Subject: joint between a hoeing blade and its upright shaft.

The shaft is 14 mm across, hardened and tempered steel, and turns the blade away from each plant, tens of thousands of times a day. The blade is 5 mm wear plate. Taking the shaft's axis on the blade's top face as datum, that face is flat for 14 mm to either side and 16 mm to the rear; beyond the sides it is ground away to the cutting edges.

The shaft ends on the blade. Other parts occupy it from 55 mm above the blade upward. A 5 mm spring pin, 24 mm long, is to lock blade to shaft 14 mm above the blade, so that a worn blade can be changed in the field.

Torque: 14 N m, 35 at peak. It runs in wet, stony soil. Quantity: 120 a year.

The blade wears out and the shaft doesn't, so the blade gets its own socket, which slides onto the shaft and is pinned.

I turn it from S355 bar. That steel welds well to wear plate, while the shaft's steel would be risky to weld there.

It is 24 mm across: the 12 mm radius leaves 2 mm of flat blade at each side for the foot of the weld, and the 24 mm pin ends flush with the socket. The wall is 5 mm. At peak the pin presses each wall with 35 / 0.019 = 1.84 kN, or 74 MPa on 5 x 5 mm.

The height of 28 mm is two shaft diameters, which steadies the blade against tilting, and puts the pin hole at mid-height. The bore is 14.05 mm, so the shaft slides in by hand with little rattle, and a 0.5 mm chamfer at the top guides it.

The part in CadQuery (millimetres):

```python
"""Knife hub."""

import cadquery as cq

LEAD_IN = 0.5  # chamfer of a bore
KNIFE_SHAFT_D = 14
KNIFE_HUB, KNIFE_PIN = (24, 28), (5, 24)  # a socket welded on the blade, and its spring pin

KNIFE_HUB_BORE = KNIFE_SHAFT_D + 0.05

(d, high), bore = KNIFE_HUB, KNIFE_HUB_BORE / 2

hub = (
    cq.Workplane("XZ")
    .polyline([(bore, 0), (d / 2, 0), (d / 2, high), (bore + LEAD_IN, high), (bore, high - LEAD_IN)])
    .close()
    .revolve(360, (0, 0), (0, 1))
)
pin_hole = cq.Workplane("YZ", origin=(0, 0, high / 2)).circle(KNIFE_PIN[0] / 2).extrude(d, both=True)

result = hub.cut(pin_hole)
```
